A plasma welding torch is fed with cooling water and two gases through its neck. Each passage needs a rigid line from the torch head up to a hose nipple. Heights are from the head's top face.

- Head: socket 4.1 mm wide, 6 mm deep, soldered.
- Nipple: socket 4.1 mm wide, 5 mm deep, soldered; its body is up to 6.8 mm thick.
- Neighbours: bare cathode nipples, equally thick, 8.4 mm to the side, ending at 52 mm. Ignition pulses of up to 10 kV stand between them and this line, so the nipples must not sit side by side.
- The cathode's bare holder, at the same voltage, is 10 mm thick and reaches from 4 to 27 mm. Its centre is 8.4 mm from this line's. PTFE sleeving, 4 mm inside and 5 mm outside, covers the line from the head to the nipple.
- Water at 4 bar or argon at 1 bar.
- One line also carries 20 A.
- 600 a year.

Side by side, two 6.8 mm nipples with 8.4 mm between centres would leave 1.6 mm of air. The length therefore lifts this nipple above its neighbours. At 67 mm, with 6 mm in the head, the tube ends at 61 mm. The nipple's socket starts at 56 mm, about 4 mm above the cathode's nipples.

Lower down, the tube passes the cathode's holder with 1.4 mm between the metals. Air alone holds some 4 kV there, so the sleeving must cover all 56 mm between head and nipple. Its 0.5 mm wall takes 10 kV even at a cautious 20 kV/mm.

The sockets call for 4 mm outside, which leaves 0.05 mm a side for solder to creep into. A 3 mm bore keeps the passage open and a 0.5 mm wall. At 4 bar that wall sees under 2 MPa. Its 5.5 mm² carry 20 A at 3.6 A/mm².

Copper solders well and conducts. The piece is sawn square from stock tube.

CAD program (build123d, mm):

```python
"""Torch tube. Its lower end is at z = 0, on the floor of the head's socket, 6 mm below the head's top face."""

import math
from collections import namedtuple
from functools import cache
from typing import NamedTuple
from build123d import *

Facing = namedtuple("Facing", "face outline high band", defaults=(6, 0))
Pocket = namedtuple("Pocket", "face outline depth cored fit mouth", defaults=(0, False, 0))  # a seal's seat opens to its mouth in a cone
FineThread = namedtuple("FineThread", "face spots d pitch depth")  # tapped in milled bores
Spigot = namedtuple("Spigot", "face outline high band")  # a band milled down to the face, all round a disc that is left standing
Turned = namedtuple("Turned", "outside inside grooves", defaults=((), ()))
DRILL_POINT = 140
LEAD_IN = 0.4
SEAL_LEAD_IN = 30  # degrees
BEARING_GRIP = 0.01  # k5 journals, N7 seats


class Ring(NamedTuple):
    bore: float
    od: float
    width: float

    @property
    def journal(self):
        return self.bore + BEARING_GRIP

    @property
    def seat(self):
        return self.od - BEARING_GRIP


def polar(radius, angle, centre=(0, 0)):
    return (centre[0] + radius * math.cos(math.radians(angle)), centre[1] + radius * math.sin(math.radians(angle)))


def stepped(start, *lands, bore=False, edge=0.5):
    """The profile (diameter, z) of lands (diameter, z of its end), with a chamfer on each corner that stands out."""
    way, points = (-1 if bore else 1), []
    for k, (d, end) in enumerate(lands):
        first, last = (edge if j in (-1, len(lands)) else min(edge, way * (d - lands[j][0]) / 2) for j in (k - 1, k + 1))
        points += [(d - 2 * way * first, start), (d, start + first)] if first > 0 else [(d, start)]
        points += [(d, end - last), (d - 2 * way * last, end)] if last > 0 else [(d, end)]
        start = end
    return [p for k, p in enumerate(points) if k == 0 or math.dist(p, points[k - 1]) > 1e-6]


def tip_diameter(gear):
    return gear.module * (gear.teeth + 2)


def bearing_to(a, b):
    return math.degrees(math.atan2(b[1] - a[1], b[0] - a[0]))


TORCH_TUBE = Ring(3, 4, 67)


def band(face, outline, lift=0):
    """The closed wire of an outline on a face."""
    if len(outline) == 1:
        return Wire.make_circle(outline[0][2], Plane(face._replace(out=1).seat(outline[0], lift * face.out)))
    normals = [bearing_to(a, b) - math.degrees(math.acos((a[2] - b[2]) / math.dist(a[:2], b[:2]))) for a, b in zip(outline, outline[1:] + outline[:1])]
    edges = []
    for k, corner in enumerate(outline):
        after, start = outline[(k + 1) % len(outline)], normals[k - 1]
        arc = [face.point(polar(corner[2], start + (normals[k] - start) % 360 * share, corner), lift) for share in (0, 0.5, 1)]
        edges += [Edge.make_three_point_arc(*arc), Edge.make_line(arc[2], face.point(polar(after[2], normals[k], after), lift))]
    return Wire(edges)


def section_edges(points):
    """Edges in the XZ plane through (diameter, z); a third number rounds that corner."""
    corners = [Vector(p[0] / 2, 0, p[1]) for p in points]
    edges, here = [], corners[0]
    for k, corner in enumerate(corners[1:], 1):
        if len(points[k]) == 3:
            back, on = (corners[k - 1] - corner).normalized(), (corners[k + 1] - corner).normalized()
            half, radius = math.radians(back.get_angle(on) / 2), points[k][2]
            first, last = corner + back * (radius / math.tan(half)), corner + on * (radius / math.tan(half))
            edges += [Edge.make_line(here, first), Edge.make_three_point_arc(first, corner + (back + on).normalized() * (radius / math.sin(half) - radius), last)]
            here = last
        else:
            edges.append(Edge.make_line(here, corner))
            here = corner
    return edges


def spun(points):
    """A closed profile (diameter, z), revolved about z."""
    return Solid.revolve(Face(Wire(section_edges([*points, points[0]]))), 360, Axis.Z)


def tube(bore, od, z0, z1):
    return spun([(bore, z0), (od, z0), (od, z1), (bore, z1)])


def turn(blank):
    """Revolves a turned piece in the part being built, and cuts its grooves."""
    z0, z1, inside = blank.outside[0][1], blank.outside[-1][1], list(blank.inside)
    back = [(0, z1)] * (not inside or inside[-1][1] < z1) + inside[::-1] + [(0, z0)] * (not inside or inside[0][1] > z0)
    revolve(Face(Wire(section_edges([*blank.outside, *back, blank.outside[0]]))), Axis.Z)
    for root, start, end in blank.grooves:
        add(tube(root, root + 12, start, end), mode=Mode.SUBTRACT)


def hole_tool(holes):
    """What drill, tap, reamer, countersink and counterbore take away at one spot."""
    d, deep = (holes.d - 0.2, holes.depth + 1) if holes.ream else (holes.d, holes.depth)
    points = [(0, -deep - d / 2 / math.tan(math.radians((holes.point or DRILL_POINT) / 2))), (d, -deep)]
    if holes.tap or holes.ream:
        reach = min(holes.thread or holes.depth, deep - 0.1)
        points += [(d, -reach), (holes.tap or holes.d, -reach)]
    mouth = points[-1][0]
    if holes.sink:
        points += [(mouth, (mouth - holes.sink) / 2), (holes.sink + 2, 1)]
    elif holes.cbore:
        points += [(mouth, 0), (holes.cbore, 0), (holes.cbore, holes.above)]
    else:
        points += [(mouth, 1)]
    return spun([*dict.fromkeys(points), (0, points[-1][1])])


def machine(cuts):
    """Cuts faces, pockets and holes in the part being built."""
    for cut in cuts:
        if isinstance(cut, Facing):
            extrude(Face(band(cut.face, cut.outline)), cut.high, cut.face.way, mode=Mode.SUBTRACT, clean=False)
        elif isinstance(cut, Spigot):
            d = 2 * cut.outline[0][2]
            add(cut.face.seat(cut.outline[0]) * tube(d, d + 2 * cut.band, 0, cut.high), mode=Mode.SUBTRACT, clean=False)
        elif isinstance(cut, Pocket) and cut.fit:
            d = 2 * cut.outline[0][2]
            lead_in = [(d, (d - cut.mouth) / 2 / math.tan(math.radians(SEAL_LEAD_IN))), (cut.mouth, 0), (cut.mouth, 1)] if cut.mouth else [(d, -LEAD_IN), (d + 2 * LEAD_IN + 2, 1)]
            seat = spun([(0, -cut.depth), (d, -cut.depth), *lead_in, (0, 1)])
            add(cut.face.seat(cut.outline[0]) * seat, mode=Mode.SUBTRACT, clean=False)
        elif isinstance(cut, Pocket):
            extrude(Face(band(cut.face, cut.outline, 1)), cut.depth + 1, -cut.face.way, mode=Mode.SUBTRACT, clean=False)
        else:
            with Locations(*[cut.face.seat(spot) for spot in cut.spots]):
                add(tube(0, cut.d, -cut.depth, 1) if isinstance(cut, FineThread) else hole_tool(cut), mode=Mode.SUBTRACT, clean=False)


def flank(module, teeth, backlash):
    """Points (radius, half the tooth's angle in degrees) from root to tip, as a hob of 20 degrees leaves them."""
    pitch, pressure, corner = module * teeth / 2, math.radians(20), 0.3 * module
    base, thick = pitch * math.cos(pressure), math.pi * module / 4 - backlash / 2
    sunk = 1.25 * module - corner
    across = thick + sunk * math.tan(pressure) + corner / math.cos(pressure)
    points = []
    for lean in map(math.radians, (0, 40, 58, 70)):
        x, y = sunk * math.tan(lean) + corner * math.sin(lean), pitch - sunk - corner * math.cos(lean)
        points.append((math.hypot(x, y), (across + sunk * math.tan(lean)) / pitch - math.atan2(x, y)))
    low = max(points[-1][0], base)
    for share in (0.15, 0.4, 0.7, 1):
        radius = low + share * (pitch + 1.05 * module - low)
        angle = math.acos(base / radius)
        points.append((radius, thick / pitch + math.tan(pressure) - pressure - math.tan(angle) + angle))
    return [(radius, math.degrees(angle)) for radius, angle in points]


def hob(gear):
    """Cuts the tooth gaps in the part being built; one tooth points along x."""
    half = 180 / gear.teeth
    sides = [[Vector(*polar(r, half + way * (half - a)), gear.z0) for r, a in flank(gear.module, gear.teeth, gear.thinned * gear.module)] for way in (-1, 1)]
    beyond = Vector(*polar(tip_diameter(gear) / 2 + gear.module, half), gear.z0)
    gap = Face(Wire([Edge.make_spline(sides[0]), Edge.make_line(sides[0][-1], beyond), Edge.make_line(beyond, sides[1][-1]), Edge.make_spline(sides[1]), Edge.make_line(sides[1][0], sides[0][0])]))
    with PolarLocations(0, gear.teeth):
        add(Solid.extrude(gap, (0, 0, gear.z1 - gear.z0)), mode=Mode.SUBTRACT, clean=False)


def broach(keyway, length):
    Box(keyway.reach, keyway.width, length, align=(Align.MIN, Align.CENTER, Align.MIN), mode=Mode.SUBTRACT)


def turned_piece(blank, cuts=(), gear=None, keyway=None):
    with BuildPart() as piece:
        turn(blank)
        machine(cuts)
        if keyway:
            broach(keyway, blank.outside[-1][1])
        if gear:
            hob(gear)
    return piece.part


@cache
def ring(size, edge=0.5):
    """A plain tube or ring, or a solid pin if its bore is 0."""
    return turned_piece(Turned(stepped(0, (size.od, size.width), edge=edge), stepped(0, (size.bore, size.width), bore=True, edge=0) if size.bore else ()))


result = ring(TORCH_TUBE, 0)
```
